- Hollow shaft on which a submersible's tool arm turns; it also passes 3 bar air, 18 mm clear.
- Datum: the seat in the arm's socket, distances toward the host.
- Arm: M33 × 1.5 thread from −16.5 to −5 mm, then a 33.2 mm seal bore for a 30 × 2 O-ring, then a 38 mm pilot bore from 0 to 5.5 mm. An M4 screw with a 2.5 mm dog points in at 2.5 mm. Nothing may pass −11.5 mm.
- Two bearings 40 × 62 × 12, centred at 40.5 and 57.5 mm.
- X-rings 40 × 3.5 at 29.5 and 67.3 mm.
- Host's rotary union: 40 f7 journal from 72.5 to 100.5 mm, 4 mm drive pin at 80 mm, then an M36 × 1 nut, 9 mm long.
- Load: 32.4 N m of tilt and 1.3 kN of pull from the arm. Sea water. 200 a year.

The shaft is wetted and runs in seals, so it is 316, turned from hollow bar. Pilot, seal lands and bearing seats are ground in one set-up to run true.

The bore is 25 mm from the screwed end into the first bearing, and 28 mm beyond. The weakest section is the O-ring groove, 30 mm outside and 25 inside: 32.4 N m over 1,370 mm³ is 24 MPa, and the pull adds 6 MPa.

A 45 mm shoulder, 5 mm wide, separates the bearings. Their seats are 40.01 mm for a light press, and the lands beside them are 39.96 mm. The pilot is only 37.96 mm, with a 20° ramp up to the seal land, so the first X-ring slides on unhurt.

The thread may stop at any angle, so the lock screw gets a groove all round, 2.8 mm wide. Slots 5 × 3 mm across the far end take the tool that screws the shaft home. The drive pin's hole is countersunk, because an X-ring passes over it.

The part in FreeCAD (millimetres):

```python
"""Spindle. z = 0 is the screwed end and z runs toward the host, so the seat from which the brief measures is at z = 11.
Names in _S are stations from the axis of the arm's tube, on which that seat is at 21.5 (PILOT_S)."""

import math
import FreeCAD as App
import Part
from FreeCAD import Vector

STOCK = 2
BLEND = 2.5
SLIDE = 0.05  # off the shaft of a pilot or running fit
EDGE = 0.5  # lead-in chamfers
TURNED_LEAD = 20
SEAL_GROOVE_W = 3  # for O-rings of 2 mm cord
SPINDLE_S = 10.5
SOCKET_SEAL_S = 17
PILOT_S = 21.5
SOCKET_THREAD = 33
SPINDLE_SEAL = (30, 2)
SOCKET_SEAL_D = 33.2
PILOT_D = 38
LOCK_S, LOCK_GROOVE_D, LOCK_GROOVE_W = 24, 35.6, 2.8  # the groove runs all round, so the screw meets it wherever the thread stops
BEARING_BORE = 40
BEARING_W = 12
BEARING_S, BEARING_GAP, BEARING_K5 = 56, 5, 0.01
SHAFT_SHOULDER_D = 45
SEAL_LEAD_S = 46
STUB_D, STUB_F7, STUB_END_S, SPINDLE_END_S = 40, 0.04, 122, 130  # 40 f7 to ISO 286
SPINDLE_BORE, SPINDLE_THROAT, SPINDLE_THROAT_S, STUB_LEAD_D = 28, 25, 66, 38.5
SPANNER_SLOT = (5, 3)  # across the spindle's end, to screw it home by
NUT_THREAD, NUT_PITCH = 36, 1
KEY_S = 101.5
KEY_ANGLE = 120
KEY_D = 4
KEY_DEPTH = 3.5
BEARING_STATIONS = (BEARING_S, BEARING_S + BEARING_W + BEARING_GAP)
CARRIER_S = BEARING_STATIONS[1] + BEARING_W


def slant(degrees):
    """The unit vector in the xy plane at that angle from +x."""
    return Vector(math.cos(math.radians(degrees)), math.sin(math.radians(degrees)), 0)


def ramp(d0, d1, degrees=TURNED_LEAD):
    """The length of a seal's lead-in from one diameter to another."""
    return abs(d1 - d0) / 2 / math.tan(math.radians(degrees))


Z = Vector(0, 0, 1)


def drill(shape, at, along, d, depth, sink):
    """A drilled hole: its mouth, its way in, and the drill's diameter and full depth; sink is the diameter of a 90 degree countersink."""
    shape = shape.cut(Part.makeCylinder(d / 2, depth + STOCK, at - along * STOCK, along))
    return shape.cut(Part.makeCone(sink / 2 + EDGE, 0, sink / 2 + EDGE, at - along * EDGE, along))


def chamfered(outline, zero=0):
    """A turned outline of (diameter, station) or (diameter, station, chamfer), as plain corners measured from the station zero.
    A chamfer on the first or last corner runs off the end face."""
    corners, sign = [], lambda v: (v > 0) - (v < 0)
    for k, (d, s, *edge) in enumerate(outline):
        if not edge:
            corners.append((d, s - zero))
            continue
        for other in (outline[k - 1], outline[(k + 1) % len(outline)]):
            across = abs(other[1] - s) < 1e-6
            corners.append((d + 2 * edge[0] * sign(other[0] - d), s - zero) if across else (d, s - zero + edge[0] * sign(other[1] - s)))
    return corners


def turned(outside, bore, zero=0):
    """A turned piece from the corners of its outside and bore, both in rising z."""
    points = [Vector(d / 2, 0, z) for d, z in chamfered([*outside, *bore[::-1]], zero)]
    half_section = Part.Face(Part.makePolygon(points + points[:1]))
    return half_section.revolve(Vector(0, 0, 0), Z, 360)


def groove(shape, d, z, width, to_d):
    ring = Part.makeCylinder(to_d / 2, width, Z * z).cut(Part.makeCylinder(d / 2, width, Z * z))
    return shape.cut(ring)


SPINDLE_D, SPINDLE_PILOT_D, BEARING_SEAT_D = STUB_D - STUB_F7, PILOT_D - STUB_F7, BEARING_BORE + BEARING_K5
SHOULDER_S = (BEARING_S + BEARING_W, BEARING_STATIONS[1])
NUT_RELIEF = (NUT_THREAD - 1.6 * NUT_PITCH, 2 * NUT_PITCH)  # diameter and width
LOCK_GROOVE_Z = LOCK_S - LOCK_GROOVE_W / 2 - SPINDLE_S

spindle = turned(
    [(SOCKET_THREAD, SPINDLE_S, 1), (SOCKET_THREAD, SOCKET_SEAL_S), (SPINDLE_SEAL[0], SOCKET_SEAL_S), (SPINDLE_SEAL[0], SOCKET_SEAL_S + SEAL_GROOVE_W),
     (SOCKET_SEAL_D - 2 * SLIDE, SOCKET_SEAL_S + SEAL_GROOVE_W), (SOCKET_SEAL_D - 2 * SLIDE, PILOT_S), (SPINDLE_PILOT_D, PILOT_S, 0.3), (SPINDLE_PILOT_D, SEAL_LEAD_S),
     (SPINDLE_D, SEAL_LEAD_S + ramp(SPINDLE_PILOT_D, SPINDLE_D)), (SPINDLE_D, BEARING_S - EDGE), (BEARING_SEAT_D, BEARING_S), (BEARING_SEAT_D, SHOULDER_S[0]),
     (SHAFT_SHOULDER_D, SHOULDER_S[0], 0.3), (SHAFT_SHOULDER_D, SHOULDER_S[1], 0.3), (BEARING_SEAT_D, SHOULDER_S[1]), (BEARING_SEAT_D, CARRIER_S), (SPINDLE_D, CARRIER_S + EDGE),
     (SPINDLE_D, STUB_END_S - ramp(STUB_LEAD_D, SPINDLE_D)), (STUB_LEAD_D, STUB_END_S), (NUT_RELIEF[0], STUB_END_S), (NUT_RELIEF[0], STUB_END_S + NUT_RELIEF[1]),
     (NUT_THREAD, STUB_END_S + NUT_RELIEF[1]), (NUT_THREAD, SPINDLE_END_S, 0.7)],
    [(SPINDLE_THROAT, SPINDLE_S, EDGE), (SPINDLE_THROAT, SPINDLE_THROAT_S), (SPINDLE_BORE, SPINDLE_THROAT_S + BLEND), (SPINDLE_BORE, SPINDLE_END_S, EDGE)], SPINDLE_S)
spindle = groove(spindle, LOCK_GROOVE_D, LOCK_GROOVE_Z, LOCK_GROOVE_W, STUB_D)
spindle = spindle.cut(Part.makeBox(2 * STUB_D, SPANNER_SLOT[0], 2 * SPANNER_SLOT[1],
                                   Vector(-STUB_D, -SPANNER_SLOT[0] / 2, SPINDLE_END_S - SPINDLE_S - SPANNER_SLOT[1])))
key_mouth = slant(KEY_ANGLE) * (SPINDLE_D / 2) + Z * (KEY_S - SPINDLE_S)
spindle = drill(spindle, key_mouth, slant(KEY_ANGLE) * -1, KEY_D, KEY_DEPTH, sink=KEY_D + 2 * EDGE)  # countersunk, as an X-ring passes it

result = spindle
Part.show(result)
```
